- Carries the fixed end of a horizontal ball screw, and passes its thrust into the front wall of a robot's body.
- The wall is 20 mm thick, with an 88 mm hole on the screw's axis. The housing is fitted from inside the body.
- Two angular-contact bearings, 30 × 62 × 16 mm, sit side by side. The outer one's face lies 3 mm inside the wall's inner face, toward the body.
- A separate cap closes the outer end and presses on the bearings' outer rings. It must fit within the 88 mm hole.
- Thrust up to 25 kN, both ways.
- Ribs stand 68 mm to each side of the axis.
- The travelling nut's screw heads come within 45 mm of the wall's inner face.
- 120 a year, in a dry hall.

Spigot, flange face and bearing seat must share one axis and stand square, so I turn all three in one chucking, from C45. The neck is turned afterwards.

A spigot of 87.96 mm centres the housing in the wall. The 62 mm bore runs to a shoulder 35 mm from the wall: 3 mm, then two bearings of 16. Behind it stands an 8 mm lip with a 52 mm hole for the screw. At 25 kN the lip's root sees 25,000 / (π × 62 × 8) = 16 MPa. The housing reaches 43 mm in from the wall, 2 mm short of the nut's screws.

The flange is 132 mm across, 2 mm clear of each rib, and 14 mm thick. Four M10 screws on a 112 mm circle hold it, their heads just outside the 90 mm neck. Thrust toward the body loads each with about 6 kN; the other way, the flange bears on the wall.

The spigot ends 6 mm inside the wall's hole. Its end face has six M6 threads for the cap.

The part in build123d (millimetres):

```python
"""Reach housing, drawn upright: the screw's level axis is z, z = 0 is the wall's inner face, and +z points into the body."""

from math import cos, radians, sin
from typing import NamedTuple
from build123d import *

UP = (0, 0, 1)
DOWN = (0, 0, -1)


def polar(r, angle, centre=(0, 0)):
    return centre[0] + r * cos(radians(angle)), centre[1] + r * sin(radians(angle))


def ring_of(r, count, first=0, centre=(0, 0)):
    return [polar(r, first + 360 * k / count, centre) for k in range(count)]


def on(z, points):
    return [(x, y, z) for x, y in points]


def chamfered(profile):
    """A turned profile of (diameter, z) or (diameter, z, chamfer) as plain (radius, z) corners."""
    corners, out = [Vector(p[0] / 2, p[1]) for p in profile], []
    for k, (p, corner) in enumerate(zip(profile, corners)):
        cut = [corner + (corners[j % len(corners)] - corner).normalized() * p[2] for j in (k - 1, k + 1)] if len(p) > 2 else [corner]
        out += [(round(v.X, 4), round(v.Y, 4)) for v in cut]
    return out


def section(profile):
    return Face(Wire.make_polygon([(r, 0, z) for r, z in chamfered(profile)]))


def turned(profile, *holes):
    with BuildPart() as part:
        revolve(section(profile), Axis.Z)
        drill(*holes)
    return part.part


PITCH = {3: 0.5, 4: 0.7, 5: 0.8, 6: 1, 8: 1.25, 10: 1.5, 12: 1.75, 16: 2, 20: 2.5}
CLEARANCE = {3: 3.4, 4: 4.5, 5: 5.5, 6: 6.6, 8: 9, 10: 11, 12: 13.5, 16: 17.5, 20: 24}
COUNTERBORE = {6: 11, 8: 15, 10: 18, 12: 20, 16: 26}
CORE_DRILL = {4: 3.3, 5: 4.2, 8: 6.8, 12: 10.2}
LEAD_IN = 1


class Holes(NamedTuple):
    """Like holes: their mouths, the way these face, and how they are made (drilled, tapped, reamed or bored)."""
    kind: str
    at: list
    out: tuple
    d: float
    depth: float
    through: bool = False
    pitch: float = 0
    sink: tuple = (0, 0)

    @property
    def core(self):
        return CORE_DRILL[self.d] if self.d in CORE_DRILL and self.pitch == PITCH[self.d] else self.d - self.pitch

    @property
    def drilled_to(self):
        return self.depth if self.through else self.depth + {"tapped": 3 * self.pitch, "reamed": 0.6}.get(self.kind, 0)

    def mouths(self):
        return [Plane(p, z_dir=self.out).location for p in self.at]

    def from_behind(self):
        """The same through holes, made from their other end."""
        return self._replace(at=[tuple(Vector(p) - Vector(self.out) * self.depth) for p in self.at], out=tuple(-v for v in self.out))

    def seats(self):
        return [mouth * Pos(0, 0, -self.sink[1]) for mouth in self.mouths()]

    def threads(self):
        return [{"male": False, "d": self.d, "pitch": self.pitch, "from": list(p), "to": list(Vector(p) - Vector(self.out) * self.depth)} for p in self.at]


def tapped(at, out, m, depth, through=False, pitch=0):
    return Holes("tapped", at, out, m, depth, through, pitch or PITCH[m])


def passing(at, out, m, depth, sink=0):
    return Holes("drilled", at, out, CLEARANCE[m], depth, True, sink=(COUNTERBORE[m], sink) if sink else (0, 0))


def drill(*tables):
    for holes in tables:
        r, depth = holes.d / 2, holes.depth
        wall = [(r + LEAD_IN, 0), (r, -LEAD_IN)] if holes.kind == "bored" else [(r, 0)]
        if holes.sink[1]:
            wall = [(holes.sink[0] / 2, 0), (holes.sink[0] / 2, -holes.sink[1]), (r, -holes.sink[1])]
        wall.append((r, -depth))
        if holes.drilled_to > depth:
            pilot = holes.core / 2 if holes.kind == "tapped" else r - 0.1
            wall += [(pilot, -depth), (pilot, -holes.drilled_to)]
        cutter = Solid.revolve(Face(Wire.make_polygon([(x, 0, z) for x, z in [(0, 0), *wall, (0, wall[-1][1])]])), 360, Axis.Z)
        add([mouth * cutter for mouth in holes.mouths()], mode=Mode.SUBTRACT)


JOURNAL = 30
SCREW_BEARING = (JOURNAL, 62, 16)
REACH_THRUST = 2
THRUST_Z = 3
HOUSING_SPIGOT, HOUSING_BOLTS, CAP_BOLTS = 88, ring_of(56, 4, 45), ring_of(37.5, 6)
HOUSING_HOLES = passing(on(14, HOUSING_BOLTS), UP, 10, 14)
HOUSING_CAP_HOLES = tapped(on(-6, CAP_BOLTS), DOWN, 6, 14)


def thrust_shoulder(bearings):
    return THRUST_Z + bearings * SCREW_BEARING[2]


REACH_SHOULDER = thrust_shoulder(REACH_THRUST)
REACH_HOUSING_PROFILE = [(SCREW_BEARING[1], -6, 0.5), (HOUSING_SPIGOT - 0.04, -6, 1), (HOUSING_SPIGOT - 0.04, 0), (132, 0, 1), (132, 14, 1), (90, 14), (90, REACH_SHOULDER + 8, 2),
                         (52, REACH_SHOULDER + 8, 1), (52, REACH_SHOULDER), (SCREW_BEARING[1], REACH_SHOULDER)]

result = turned(REACH_HOUSING_PROFILE, HOUSING_HOLES, HOUSING_CAP_HOLES)
```
